The uppermost level of the robot's frame ties four posts together, steadies the mast and holds the top of both chest shells. Origin: the mast's axis, at this level's underside; y points back.

- Mast: 90 mm square tube, passing through. A push at the head brings about 150 N sideways here.
- Posts below: 16 mm, M6 threads, at x = ±80, y = ±70.
- Rear shell: meets the frame at x = ±86, y = 92, 22 mm up; its M4 screws come from behind, outside.
- Front shell: meets it at x = ±108, y = −66, 22 mm up; its screws are driven from the back with a straight driver. Its width varies by 1 mm each way.
- Screen bracket beneath: M4 threads at x = ±35, y = −76. The screen's back is at y = −95.
- Shells' inside radius here: 142 mm.

300 a year.

Everything here meets either a level plane or an upright face 22 mm above it, so one plate with four tabs bent up serves. It is laser-cut from 3 mm 5052-H32, which bends well, needs no coating indoors, and keeps weight down high in the robot.

The mast's hole is 90.8 mm square. The tube slides through with 0.4 mm a side, and the plate's own plane takes the 150 N.

The tabs are 22 mm wide and 32 mm high. The rear pair have holes for clinch nuts, since their screws come from outside. The front pair have slots with 2 mm between centres, for the shell's varying width. They stand 22 mm further out than the rear pair, so a straight driver passes beside those to reach the front screws.

The rim is round, at 138 mm, and cut straight at y = −86 to clear the screen. The plate is cut back at each tab, so that the bend stands free of the rim.

The part in OpenSCAD (millimetres):

```openscad
// Top shelf.
// A round plate with four tabs bent up: the front pair take screws into the shell, the rear pair have clinch nuts.

$fn = 96;
eps = 0.01;

SIDES = [1, -1];
CLEAR_4 = 4.5;
CLEAR_6 = 6.6;
CLINCH_4 = 5.4;  // hole for a self-clinching nut

SHELF_T = 3;
TAB_W = 22;
TAB_H = 32;
TAB_HOLE = 22;

r = 138;
front_tab = [108, -66];
rear_tab = [86, 92];
front = 86;

OUTER_TUBE = [90, 90];
FRAME_POSTS = [[80, 70], [-80, 70], [-80, -70], [80, -70]];
BRACKET_TOPS = [[35, -76], [-35, -76]];

function arc(centre, radius, start, end, steps = 24) =
    [for (i = [0:steps])
        let (a = start + (end - start) * i / steps)
        centre + radius * [cos(a), sin(a)]];

module holes(d, spots) {
    for (p = spots) translate(p) circle(d = d);
}

module rounded_rectangle(size, radius) {
    offset(r = radius)
        square([size.x - 2 * radius, size.y - 2 * radius], center = true);
}

module plate() {
    linear_extrude(height = SHELF_T)
        difference() {
            circle(r, $fn = 360);
            for (s = SIDES, tab = [front_tab, rear_tab])
                translate([s * (tab.x + 100 - TAB_W / 2 - 4), tab.y + sign(tab.y) * 90])
                    square(200, center = true);
            translate([0, -front - 50])
                square([600, 100], center = true);
            holes(CLEAR_6, FRAME_POSTS);
            holes(CLEAR_4, BRACKET_TOPS);
            rounded_rectangle([OUTER_TUBE.x + 0.8, OUTER_TUBE.y + 0.8], 4);
        }
}

// Sheet bent up at y, with inner bend radius SHELF_T.
module bent_tab(y) {
    bend = [y - 2 * SHELF_T, 2 * SHELF_T];
    rotate([90, 0, 90])
        linear_extrude(height = TAB_W, center = true)
            polygon(concat(
                [[y - 11, 0]],
                arc(bend, 2 * SHELF_T, -90, 0),
                [[y, TAB_H], [y - SHELF_T, TAB_H]],
                arc(bend, SHELF_T, 0, -90),
                [[y - 11, SHELF_T]]
            ));
}

module slot(length, d) {
    hull()
        for (s = SIDES) translate([s * length / 2, 0]) circle(d = d);
}

difference() {
    union() {
        plate();
        for (s = SIDES) {
            translate([s * rear_tab.x, 0, 0])
                bent_tab(rear_tab.y);
            translate([s * front_tab.x, 0, 0])
                rotate([0, 0, 180])
                    bent_tab(-front_tab.y);
        }
    }
    for (s = SIDES) {
        translate([s * rear_tab.x, rear_tab.y + eps, TAB_HOLE])
            rotate([90, 0, 0])
                cylinder(h = SHELF_T + 2 * eps, d = CLINCH_4);
        // slots, for the scatter of the shell's width
        translate([s * front_tab.x, front_tab.y + SHELF_T + eps, TAB_HOLE])
            rotate([90, 0, 0])
                linear_extrude(height = SHELF_T + 2 * eps)
                    slot(2, CLEAR_4);
    }
}
```
